We need the piece that spaces the six strings of an electric guitar at the headstock end and ends their sounding length. Take x = 0 at the end face of the fretboard, with x toward the headstock, and z = 0 at the flat seat on the maple neck. The seat is 42 mm wide and only 5 mm long; beyond it the headstock falls away at 10 degrees. The truss rod's channel, up to 8 mm wide, runs lengthwise through the middle of the seat and must stay open under the nut for the rod's key. The fretboard is 6 mm thick at its centre, with a crown radius of 355 mm.

The strings are 0.23 to 1.07 mm thick and 7 mm apart. Their undersides must lie 7.5 to 7.8 mm above the seat at the centreline, and follow the crown outward. Each pulls 74 N and bends down about 11 degrees behind the nut, so it presses with about 14 N. Strings must slide when tuned. 20,000 a year.

Six accurate notches on a curved top, 20,000 times a year, suit an ABS moulding that needs no filing. The block fills the seat, 5 × 42 mm, and stands 8.5 mm high at the fretboard. It bridges the rod's channel; the two middle strings, 3.5 mm from the centreline, press at most 0.5 mm inside the channel's edges, so it barely bends there. Its top follows the 355 mm radius and falls 10 degrees toward the headstock, so each string leaves along its notch and sounds from the front edge.

The notches are 90 degree Vs, 1 mm deep, with their roots 7.5 mm above the seat at the centreline. A V centres every gauge; the thickest string rides 0.22 mm above the root and the thinnest 0.05 mm, both inside the band.

A solid block would sink as it cools, so two slots 18 × 1.6 mm core it from below, 4.5 mm deep. They leave walls of 1.7 mm front and back, and about 2 mm under the outer notches. The sides have half a degree of draft. ABS is soft for wound strings, so the nut will wear.

CAD program (CadQuery, mm):

```python
"""String nut."""

from math import cos, radians, sin, sqrt
import cadquery as cq

NUT_PITCH = 7
NUT_W = 42
BOARD_R = 355
NUT_T, NUT_H, NOTCH_DEPTH = 5, 8.5, 1
HEAD_ANGLE = 10
DRAFT = 1


def row(pitch):
    """The y of the six strings, bass first."""
    return [(2.5 - k) * pitch for k in range(6)]


def drop(y):
    """How far the fretboard's radius falls at y."""
    return BOARD_R - sqrt(BOARD_R**2 - y**2)


# the top falls toward the headstock
along_strings = cq.Plane(
    origin=(0, 0, NUT_H),
    xDir=(0, 1, 0),
    normal=(cos(radians(HEAD_ANGLE)), 0, -sin(radians(HEAD_ANGLE))),
)
top = cq.Workplane(along_strings).moveTo(0, -BOARD_R).circle(BOARD_R).extrude(2 * NUT_T, both=True)

# 3 mm squares standing on a corner
notches = (
    cq.Workplane(along_strings)
    .pushPoints([(y, -drop(y) - NOTCH_DEPTH + 3 / sqrt(2)) for y in row(NUT_PITCH)])
    .polygon(4, 3 * sqrt(2))
    .extrude(2 * NUT_T, both=True)
)

# cored from below
cores = (
    cq.Workplane("XY")
    .pushPoints([(NUT_T / 2, side * NUT_W / 4.2) for side in (1, -1)])
    .slot2D(18, 1.6, 90)
    .extrude(4.5, taper=DRAFT)
)

result = (
    cq.Workplane("XY")
    .moveTo(NUT_T / 2, 0)
    .rect(NUT_T, NUT_W)
    .extrude(NUT_H + 1, taper=DRAFT / 2)
    .intersect(top)
    .cut(notches)
    .cut(cores)
)
```
